Inside the wrist of a prosthetic hand, one small motor turns the hand through a pinion and a wheel. This piece carries the motor in a two-part housing. Datum: the wrist's axis at the motor's mounting face; y toward the back of the hand, z toward the thumb.
- N20 motor at y −8.1, z −17.4: boss 4 mm across, two M1.6 threads 9 apart along y in a 1.5 mm front plate. M1.6 × 3 screws are in stock.
- The wheel's hub ends in a 10 mm nose on the axis. It needs centring until the housing is shut.
- A bearing bridge for the pinion takes 2 mm screws at (0, −21.2) and (−16.3, −13.6).
- A 2.5 mm hexagon key must pass at (−14.75, 19).
- The gears begin 3.5 mm from the motor's face.
- Room in the rounded housing: y −23 to 17, z ±28.
- Torque: 0.2 N m at most. 40 a year.

With 3.5 mm between the motor's face and the gears, a flat plate of 3.3 mm fits and clears them by 0.2. The load is small: 0.2 N m on two screws 9 mm apart is 22 N each. A PETG print with half fill will do, made on the face that the motor seats on so that this face is flat.

Screw length settles the recesses. They leave 1.6 mm under the heads, so an M1.6 × 3 screw enters the motor's 1.5 mm front plate by 1.4 mm and can't reach the gears behind it.

A 10.5 mm hole on the wrist's axis pilots the hub's nose with 0.25 mm all round, enough to keep the gears together during assembly without rubbing later. The outline is 34 × 52 mm with 13 mm corners, so the plate drops into a groove in the rounded housing and can't turn there. Two 2.3 mm holes take the bridge's screws, and one of 3.4 mm lets the key through.

CAD program (CadQuery, mm):

```python
"""Motor plate. x runs along the wrist's axis toward the gears; the motor's mounting face, the brief's datum, lies at x = -32.7."""

import math
import cadquery as cq

PLAY = 0.25  # all round the hub's nose
LEAD = 0.3  # lead-in chamfers
M16 = (1.6, 3, 1.6, 1.5)
M2_CLEAR = 2.3
MOTOR_BOSS = 4
MOTOR_SCREW_AT = 4.5
MOTOR_WALL, MOTOR_SEAT = 3.3, 1.6  # the wall that carries it, and what is left of it under the screw heads
THUMB_Y = -14.75
THUMB_Z = 19
THUMB_KEY_D = 3.4  # lets the 2.5 mm hexagon key through
HUB_NOSE_D = 10
MODULE = 0.6
WHEEL_TEETH = 52
PINION_TEETH = 12
BRIDGE_SPAN = 18
PINION_ANGLE = 245
WRIST_MOTOR_X = -32.7
PLATE_Y = (-20, 14)
PLATE_HALF = 26
PLATE_R = 13
GEAR_CENTRES = MODULE * (WHEEL_TEETH + PINION_TEETH) / 2


def polar(radius, degrees):
    return radius * math.cos(math.radians(degrees)), radius * math.sin(math.radians(degrees))


def bridge_legs():
    y, z = polar(GEAR_CENTRES, PINION_ANGLE)
    legs = [polar(BRIDGE_SPAN / 2, PINION_ANGLE + side) for side in (90, -90)]
    return [(y + dy, z + dz) for dy, dz in legs]


motor_y, motor_z = polar(GEAR_CENTRES, PINION_ANGLE)
gear_side = cq.Workplane("YZ", origin=(WRIST_MOTOR_X + MOTOR_WALL, 0, 0))

plate = (
    cq.Workplane("YZ", origin=(WRIST_MOTOR_X, 0, 0))
    .moveTo(sum(PLATE_Y) / 2, 0)
    .rect(PLATE_Y[1] - PLATE_Y[0], 2 * PLATE_HALF)
    .extrude(MOTOR_WALL)
    .edges("|X")
    .fillet(PLATE_R)
    .copyWorkplane(gear_side)
    .pushPoints([(0, 0)])
    .hole(HUB_NOSE_D + 2 * PLAY)  # pilots the hub until the housing is shut
    .faces("<X or >X")
    .edges()
    .chamfer(LEAD)
)

# Holes for the front of an N20.
plate = (
    plate.copyWorkplane(gear_side)
    .pushPoints([(motor_y, motor_z)])
    .hole(MOTOR_BOSS + 0.2)
    .copyWorkplane(gear_side)
    .pushPoints([(motor_y + side * MOTOR_SCREW_AT, motor_z) for side in (1, -1)])
    .cboreHole(M16[0] + 0.2, M16[1] + 0.3, MOTOR_WALL - MOTOR_SEAT)
)

result = (
    plate.copyWorkplane(gear_side)
    .pushPoints(bridge_legs())
    .hole(M2_CLEAR)
    .copyWorkplane(gear_side)
    .pushPoints([(THUMB_Y, THUMB_Z)])
    .hole(THUMB_KEY_D)
)
```
